The elbow motor of a robot stands out of its housing and needs a closed cover against coolant, dust and knocks.

All heights are from the housing's round face, outside diameter 154 mm, opening 140 mm. A gasket 0.8 mm thick when squeezed lies on it.

- Four M4 tapped holes, 10 mm deep, on a 138 mm circle at −20°, 70°, 160° and 250°. They lie in bosses of 7 mm radius that stand into the opening.
- The motor body lies within 43 mm of the axis up to 70 mm high. An encoder cap of 68 mm diameter ends at 92 mm.
- Towards 180°, plugs reach 54 mm from the axis and 18 mm to either side, between 17 and 65 mm high. Their outer corners are rounded to R5.
- The motor is rated at 750 W and sheds its heat through the cover.
- The cover comes off for motor service, with a hex key from the end.
- 400 a year.

A deep cup that takes knocks and passes heat points to cast aluminium. At 400 a year I choose a sand casting in A356 with a 4 mm wall, made over one core. Only the mouth is faced and four holes are drilled and counterbored; then it is painted.

The cup is 100 mm high. With the gasket its inside ends 96.8 mm above the housing face, nearly 5 mm beyond the encoder cap. It narrows from 77 to 70 mm radius, which gives generous draft, and the end is rounded to R18.

Screws through the full height would be about 110 mm long. I cut four grooves into the side instead, so that each head bears 8 mm above the mouth and an M4 × 16 is enough. The wall follows each groove inward, to between 56 and 59 mm from the axis. That is the tightest place, because one plug sits beside the screw at 160°; its rounded corner clears the wall by at least 2 mm.

The part in build123d (millimetres):

```python
"""Cover of the elbow motor, J3. Its mouth lies on z = 0, which is 0.8 above the housing's face."""

import functools
import math
from typing import NamedTuple
from build123d import *

FOREARM_LENGTH = 680  # of the robot; here it only makes the facing cut wide enough
STOCK = 3  # on the machined faces of castings
DRAFT = 1.5
PITCH = {3: 0.5, 4: 0.7, 5: 0.8, 6: 1, 8: 1.25, 10: 1.5, 12: 1.75}
TAP_DRILL = {3: 2.5, 4: 3.3, 5: 4.2, 6: 5, 8: 6.8, 10: 8.5, 12: 10.2}
CLEAR = {3: 3.4, 4: 4.5, 5: 5.5, 6: 6.6, 8: 9, 10: 11, 12: 13.5}
DRILL_POINT, JIG_POINT = 140, 118  # on the machining centre and on the drill press
ON = (Align.CENTER, Align.CENTER, Align.MIN)
FLIP = Rot(180, 0, 0)
WAYS = {"+X": (1, 0, 0), "-X": (-1, 0, 0), "+Y": (0, 1, 0), "-Y": (0, -1, 0), "+Z": (0, 0, 1), "-Z": (0, 0, -1)}


def facing(way, x=0, y=0, z=0):
    """The plane through x, y, z that looks that way. Its own x is the piece's X, or Y where it looks along X."""
    return Plane(origin=(x, y, z), x_dir=(0, 1, 0) if "X" in way else (1, 0, 0), z_dir=WAYS[way])


def polar(radius, angle, about=(0, 0)):
    return about[0] + radius * math.cos(math.radians(angle)), about[1] + radius * math.sin(math.radians(angle))


def ring(circle, count, start=0):
    return [polar(circle / 2, start + k * 360 / count) for k in range(count)]


def rise(run, angle):
    return run * math.tan(math.radians(angle))


class Holes(NamedTuple):
    """A set of like holes that enter a plane. kind: "drilled", "tapped" or "reamed". sink: diameter and depth of a counterbore."""
    plane: Plane
    points: list
    d: float
    depth: float
    kind: str = "drilled"
    through: bool = False
    sink: tuple = None
    pitch: float = None
    point: float = DRILL_POINT

    @property
    def lead(self):
        return self.pitch or PITCH[self.d]

    @property
    def drill(self):
        if self.kind == "tapped":
            return self.d - self.pitch if self.pitch else TAP_DRILL[self.d]
        return self.d - 0.2 if self.kind == "reamed" else self.d

    @property
    def drill_depth(self):
        if self.through or self.kind == "drilled":
            return self.depth
        return self.depth + (3 * self.lead if self.kind == "tapped" else 0.5 if self.point == JIG_POINT else 1.5)

    def places(self, lift=0):
        """Where a screw's head bears in each hole."""
        return [self.plane.location * Pos(x, y, lift - (self.sink[1] if self.sink else 0)) for x, y in self.points]

    def exits(self):
        """The same for screws that go in from the far end."""
        return [self.plane.location * Pos(x, y, -self.depth) * FLIP for x, y in self.points]


def turned(profile):
    """The half section (radius, z) of a round piece, to be revolved about Z. A third number is a chamfer on that corner."""
    points = []
    for before, corner, after in zip(profile[-1:] + profile[:-1], profile, profile[1:] + profile[:1]):
        here = Vector(corner[:2])
        points += [here + (Vector(other[:2]) - here).normalized() * corner[2] for other in (before, after)] if len(corner) > 2 else [here]
    return Face(Wire.make_polygon([(p.X, 0, p.Y) for p in points]))


def drill(*sets):
    """Cuts sets of holes in the part being built. A blind hole ends in the drill's point."""
    for holes in sets:
        r, core, deep = holes.d / 2, holes.drill / 2, holes.drill_depth
        top, sunk = (holes.sink[0] / 2, holes.sink[1]) if holes.sink else (r, 0)
        wall = [(top, 0), (top, -sunk), (r, -sunk)] if holes.sink else [(r, 0)]
        if holes.through:
            foot = [(r, -deep), (0, -deep)]
        else:
            foot = [(r, -holes.depth), (core, -holes.depth)] * (core < r) + [(core, -deep), (0, -deep - rise(core, 90 - holes.point / 2))]
        tool = Solid.revolve(turned([(0, 0), *wall, *foot]), 360, Axis.Z)
        add([holes.plane.location * Pos(x, y) * tool for x, y in holes.points], mode=Mode.SUBTRACT)


def skim(plane, width, height=None, radius=0, at=(0, 0), up=2 * STOCK):
    """Faces the part being built down to a plane, within a circle or a rounded rectangle."""
    with BuildSketch(plane) as patch:
        with Locations(at):
            if height is None:
                Circle(width / 2)
            elif radius:
                RectangleRounded(width, height, radius)
            else:
                Rectangle(width, height)
    extrude(patch.sketch, amount=up, mode=Mode.SUBTRACT)


def pear(r0, r1, apart):
    """The outline round a circle r0 at the origin and a circle r1 that lies apart along X."""
    tilt = 90 - math.degrees(math.asin((r0 - r1) / apart))
    a, b, c, d = polar(r0, tilt), polar(r1, tilt, (apart, 0)), polar(r1, -tilt, (apart, 0)), polar(r0, -tilt)
    return Face(Wire([Edge.make_line(d, c), Edge.make_three_point_arc(c, (apart + r1, 0), b), Edge.make_line(b, a), Edge.make_three_point_arc(a, (-r0, 0), d)]))


BARREL_R = 77
BARREL_END_Y = 66
CAN_LENGTH, CAN_END_R, CAN_EDGE, COVER_WALL = 100, 70, 18, 4
CAN_SCREWS, CAN_SCALLOP, COVER_FOOT = ring(138, 4, 20), 7, 8


def seen_from_behind(points):
    return [(x, -y) for x, y in points]


CAN_FACE = facing("+Y", y=BARREL_END_Y)
ELBOW_CAN_TAPS = Holes(CAN_FACE, seen_from_behind(CAN_SCREWS), 4, 10, "tapped")
CAN_HOLES = Holes(Plane.XY.offset(COVER_FOOT + 2), ELBOW_CAN_TAPS.points, CLEAR[4], COVER_FOOT + 2, through=True, sink=(9, 2))


def drafted(face, height, draft=DRAFT):
    return Solid.extrude_taper(face if face.normal_at().Z > 0 else -face, (0, 0, height), draft)


def can_blank(inset=0):
    """The cup over the J3 motor, mouth on z = 0; with an inset, its room."""
    with BuildPart() as cup:
        with Locations((0, 0, -STOCK)):
            Cone(BARREL_R - inset, CAN_END_R - inset, CAN_LENGTH + STOCK - inset, align=ON)
        fillet(cup.edges().sort_by(Axis.Z)[-1], CAN_EDGE - inset)
    return cup.part


def scallops(grow, depth):
    """Cuts the grooves that let in the screws of the J3 motor's cover."""
    for x, y in CAN_HOLES.points:
        groove = Pos(x, y) * Rot(0, 0, math.degrees(math.atan2(y, x))) * pear(CAN_SCALLOP + 2 + grow, CAN_SCALLOP + 6 + grow, 20)
        add(Pos(0, 0, CAN_LENGTH + COVER_FOOT + 2) * drafted(groove, depth).mirror(Plane.XY), mode=Mode.SUBTRACT)


@functools.cache
def can_body():
    with BuildPart() as cup:
        add(can_blank())
        scallops(0, CAN_LENGTH)
    return cup.part


@functools.cache
def can_core():
    with BuildPart() as room:
        add(can_blank(COVER_WALL))
        scallops(COVER_WALL, CAN_LENGTH + 20)
    return room.part


def lift(z):
    return Pos(0, 0, z)


body = can_body()
core = can_core()
holes = CAN_HOLES

with BuildPart() as cover:
    add(body)
    add(core, mode=Mode.SUBTRACT)
    skim(facing("-Z"), 4 * FOREARM_LENGTH)
    drill(holes)

result = cover.part
```
